Two of these turn the grooved rolls that push welding wire, so 400 are needed a year; each runs on a fixed 10 mm axle, 30 long between its mounting face and its head, on dry bushes of 10 x 12 x 12. Measured from the mounting face, the driving pinion (module 1, 24 teeth, 34 from the axle) has its teeth from 1 to 8, and the roll, 10 wide with a 15 H7 bore, sits from 19.7 to 29.7 and has holes for a 3 mm driving pin on a 21 circle. The pinion gives 6 N m at its peak, at worst all to one gear, the roll is changed often by hand, and fine metal dust gets in.

A centre distance of 34 with 24 teeth asks for 44. The pinion's peak is 6 / 0.012 = 500 N at the teeth. On a face 7 wide that bends them with about 500 / (7 × 1 × 0.4) = 179 MPa, which C45 bears without hardening. Its flanks don't: at the peak they meet the pinion's with about 190 × 2.5 × √(500 / (7 × 24) × 68 / 44) = 1020 MPa, and unhardened C45 lasts under some 500 to 600. The blank is turned and reamed, then hobbed, and the teeth are then induction hardened to at least 50 HRC, at which they bear some 1100. The pinion's teeth meet the same pressure, so its designer is asked for the same hardness.

Gear, hub and roll seat are one piece, so the roll runs true to the teeth. The hub is 27 across and ends in a shoulder for the roll. The spigot beyond it is 14.96, a fit that slides off by hand. A 3 mm pin in the shoulder, 10.5 off the axis, drives the roll, with 148 MPa of shear at the peak.

A 12 H7 bore takes one bush at each end, as far apart as they go. Both ends of the bore have a lead-in of 0.5, for without one a bush may be shaved as it is pressed in; at the roll's end this leaves a face 0.48 wide on the spigot. A raised ring of 16 diameter and 0.8 height runs against the mounting face, so the teeth don't rub there. In all it is 29.5 long, with 0.5 of end play.

The model, in build123d:

```python
"""Roll gear. z = 0 is the near face of the teeth, 1 from the mounting face, and z runs toward the roll."""

import math
from collections import namedtuple
from build123d import *

X, Y, Z = Vector(1, 0, 0), Vector(0, 1, 0), Vector(0, 0, 1)
CUT = Mode.SUBTRACT
Holes = namedtuple("Holes", "points way d depth kind head", defaults=("drill", None))


def facing(way, at=(0, 0, 0)):
    return Plane(at, x_dir=Y if abs(way.X) > 0.7 else X - way * way.X, z_dir=way)


def polar(radius, angle):
    return radius * math.cos(math.radians(angle)), radius * math.sin(math.radians(angle))


PITCH = {3: 0.5, 4: 0.7, 5: 0.8, 6: 1, 8: 1.25, 10: 1.5, 12: 1.75, 16: 2, 20: 2.5}
DRILL_POINT, MARK_POINT = 140, 118
RUN_OUT = 3  # pitches drilled past a blind thread
FIT = 0.04
LEAD_IN = 0.5
BACKLASH, FEED_BACKLASH = 0.05, 0.12  # of a module
FEED_MODULE = 1
FEED_GEAR_TEETH = 44
FEED_GEAR_W = 7
ROLL_W = 10
ROLL_BORE = 15
ROLL_PIN_R = 10.5
ROLL_BUSH_D = 12
ROLL_THRUST = 0.8
FEED_GEAR_Y = -3
ROLL_Y = -21.7


def turned(profile, on=Plane.XY, mode=Mode.ADD):
    """Revolves a profile of (radius, height) about the plane's normal; a third number rounds that corner."""
    with BuildSketch(Plane(on.origin, on.x_dir, -on.y_dir)) as half:
        Polygon(*(p[:2] for p in profile), align=None)
        for r, z, blend in (p for p in profile if len(p) > 2):
            fillet(half.vertices().sort_by_distance((r, z, 0))[0], blend)
    return revolve(half.sketch, Axis(on.origin, on.z_dir), mode=mode)


def seat(d, depth, on):
    """A bore below the plane, with its lead-in."""
    turned([(0, 0), (d / 2 + LEAD_IN, 0), (d / 2, -LEAD_IN), (d / 2, -depth), (0, -depth)], on, CUT)


def tap_drill(d, pitch=None):
    return round(d - (pitch or PITCH[d]) + 0.01, 1)


def drilled_depth(holes):
    """How deep the drill's full diameter goes."""
    return holes.depth + {"blind tap": RUN_OUT * PITCH.get(holes.d, 1), "blind ream": 1.5}.get(holes.kind, 0)


def drill(*patterns):
    tools = []
    for holes in patterns:
        r, deep = holes.d / 2, drilled_depth(holes)
        core = {"blind tap": tap_drill(holes.d, PITCH.get(holes.d, 1)) / 2, "blind ream": r - 0.1}.get(holes.kind, r)
        point = core / math.tan(math.radians((MARK_POINT if "mark" in holes.kind else DRILL_POINT) / 2)) if holes.kind.startswith("blind") else 0
        mouth = [(holes.head[0] / 2, 1), (holes.head[0] / 2, -holes.head[1]), (r, -holes.head[1])] if holes.head else [(r, 1)]
        end = [(r, -holes.depth), (core, -holes.depth), (core, -deep)] if core < r else [(r, -deep - (not point))]
        with BuildPart(mode=Mode.PRIVATE) as tool:
            turned([(0, 1), *mouth, *end, (0, end[-1][1] - point)])
        tools += [facing(holes.way, p) * tool.part for p in holes.points]
    add(tools, mode=CUT)


def prism(shape, on, start, end, taper=0, mode=Mode.ADD):
    """Extrudes a sketch along the plane's normal; with a taper it narrows toward the end."""
    face = (on.offset(start) * shape).face()
    way = on.z_dir * math.copysign(1, end - start)
    return extrude(face if face.normal_at().dot(way) > 0 else -face, abs(end - start), taper=taper, mode=mode)


def gear_outline(module, teeth, backlash=BACKLASH):
    """Involute teeth of 20 degrees; one tooth points along x."""
    pitch = module * teeth / 2
    base, root, tip = pitch * math.cos(math.radians(20)), pitch - 1.25 * module, pitch + module

    def half(r):
        turn = math.acos(min(base / r, 1))
        return math.degrees((math.pi - backlash * 2) / (2 * teeth) + math.tan(math.radians(20)) - math.radians(20) - math.tan(turn) + turn)

    low = max(base, root)
    radii = [low, (low + tip) / 2, tip]
    with BuildLine() as tooth:
        for side in (-1, 1):
            ThreePointArc(*(polar(r, side * half(r)) for r in radii))
            if low > root:
                Line(polar(root, side * half(low)), polar(low, side * half(low)))
        ThreePointArc(*(polar(tip, side * half(tip)) for side in (-1, 0, 1)))
        ThreePointArc(polar(root, half(low)), polar(root, 180 / teeth), polar(root, 360 / teeth - half(low)))
    return Face(Wire([edge.rotate(Axis.Z, 360 * k / teeth) for k in range(teeth) for edge in tooth.edges()]))


ROLL_SEAT, ROLL_HUB_D = FEED_GEAR_Y - ROLL_Y, 27
ROLL_PIN_HOLE = Holes([Vector(ROLL_PIN_R, 0, ROLL_SEAT)], Z, 3, 6, "blind ream")

spigot, end = (ROLL_BORE - FIT) / 2, ROLL_SEAT + ROLL_W
with BuildPart() as gear:
    prism(gear_outline(FEED_MODULE, FEED_GEAR_TEETH, FEED_BACKLASH), Plane.XY, 0, FEED_GEAR_W)  # teeth induction hardened to at least 50 HRC
    turned([(0, -ROLL_THRUST), (8, -ROLL_THRUST), (8, 0), (ROLL_HUB_D / 2, 0), (ROLL_HUB_D / 2, ROLL_SEAT), (spigot, ROLL_SEAT), (spigot, end - LEAD_IN), (spigot - LEAD_IN, end), (0, end)])
    seat(ROLL_BUSH_D, end + ROLL_THRUST, facing(-Z, -Z * ROLL_THRUST))
    turned([(0, end), (ROLL_BUSH_D / 2 + LEAD_IN, end), (ROLL_BUSH_D / 2, end - LEAD_IN), (0, end - LEAD_IN)], mode=CUT)  # lead-in for the bush at the roll's end
    drill(ROLL_PIN_HOLE)

result = gear.part
```
